- Steel backbone of a mower's plastic wheel shaft. 60,000 a year.
- Datum: the gearbox's base plane, z toward the wheel.
- Tail bearing: bore 6 mm, z 10.5–15.5, up to 107 N radial. The shaft's tail must slide in by hand at assembly and float lengthwise, yet keep the bearing from climbing out of its seat. The seat's floor is at z 10.
- Retaining clip DIN 6799, size 7, with its upper face at z 18.5; it takes the push of a wave washer.
- Plastic shaft body round the core from z 21.2 to its closed end at z 70; its slimmest part is 11.5 mm across. It must not creep along the core.
- Damp surroundings, 28 rpm.

A nylon tail could carry the load, but it would swell in the bearing and hold a clip badly, so this piece is steel. It is cold headed from 23MnB4 wire, which wastes little, then grooved, knurled, ground only on the journal and zinc plated.

The body is 8 mm. That leaves 1.75 mm of plastic round it at the slimmest part, and it stops at z 67, 3 mm under the closed end. The tail is 5.99 mm over its zinc, a hand-sliding fit in the 6 mm bore. The zinc adds 0.010–0.016 mm to the diameter, so the journal is ground to 5.970–5.975 mm before plating. Its shoulder at z 15.9 stands 0.4 mm off the inner ring, so the shaft floats but the bearing stays in its seat.

The clip groove is 7 mm across and 0.95 mm wide. There, 107 N acting 5.5 mm away bends the core to only 17 MPa. A shallow neck, 7.2 mm across from z 46 to 49, locks the plastic lengthwise. Being round, it can't keep the plastic from turning on the core. For that the body has a straight knurl rolled on from z 22 to 36: 24 grooves, 0.33 mm deep, whose displaced metal raises the crests to 8.2 mm across.

The part in CadQuery (millimetres):

```python
"""Shaft core."""

import math
import cadquery as cq

TAIL_BEARING_BORE = 6  # 686-2RS
TAIL_JOURNAL_D = TAIL_BEARING_BORE - 0.01  # slides into its bearing by hand as the case is closed
CORE_D, CORE_END, CORE_SHOULDER, CORE_TOP, CORE_CHAMFER = 8, 10.7, 15.9, 67, 0.5
CORE_ANCHOR = (7.2, 46, 49)
CORE_KNURL = (8.2, 22, 36)  # over the crests, which rise as the grooves are rolled in
KNURL_GROOVES, KNURL_DEPTH = 24, 0.33
CLIP_GROOVE_D = 7
CLIP_GROOVE_WIDTH = 0.95
CLIP_TOP = 18.5


def half_section(*points):
    """A section (radius, level) to be revolved about Z."""
    return cq.Workplane("XZ").polyline(points).close()


r, journal_r, groove_r, groove_z = CORE_D / 2, TAIL_JOURNAL_D / 2, CLIP_GROOVE_D / 2, CLIP_TOP - CLIP_GROOVE_WIDTH
anchor_d, anchor_z, anchor_top = CORE_ANCHOR
knurl_d, knurl_z, knurl_top = CORE_KNURL
core = half_section((0, CORE_TOP), (r - CORE_CHAMFER, CORE_TOP), (r, CORE_TOP - CORE_CHAMFER), (r, anchor_top), (anchor_d / 2, anchor_top), (anchor_d / 2, anchor_z), (r, anchor_z),
                    (r, knurl_top), (knurl_d / 2, knurl_top), (knurl_d / 2, knurl_z), (r, knurl_z),
                    (r, CLIP_TOP), (groove_r, CLIP_TOP), (groove_r, groove_z), (r, groove_z), (r, CORE_SHOULDER), (journal_r, CORE_SHOULDER),
                    (journal_r, CORE_END + CORE_CHAMFER), (journal_r - CORE_CHAMFER, CORE_END), (0, CORE_END)).revolve(360, (0, 0, 0), (0, 1, 0))

# Grooves of the straight knurl, which keep the plastic from turning on the core
half_diagonal = math.sqrt(2) * KNURL_DEPTH
grooves = (
    cq.Workplane("XY", origin=(0, 0, knurl_z))
    .polarArray(knurl_d / 2 - KNURL_DEPTH + half_diagonal, 0, 360, KNURL_GROOVES)
    .polygon(4, 2 * half_diagonal)
    .extrude(knurl_top - knurl_z)
)

result = core.cut(grooves)
```
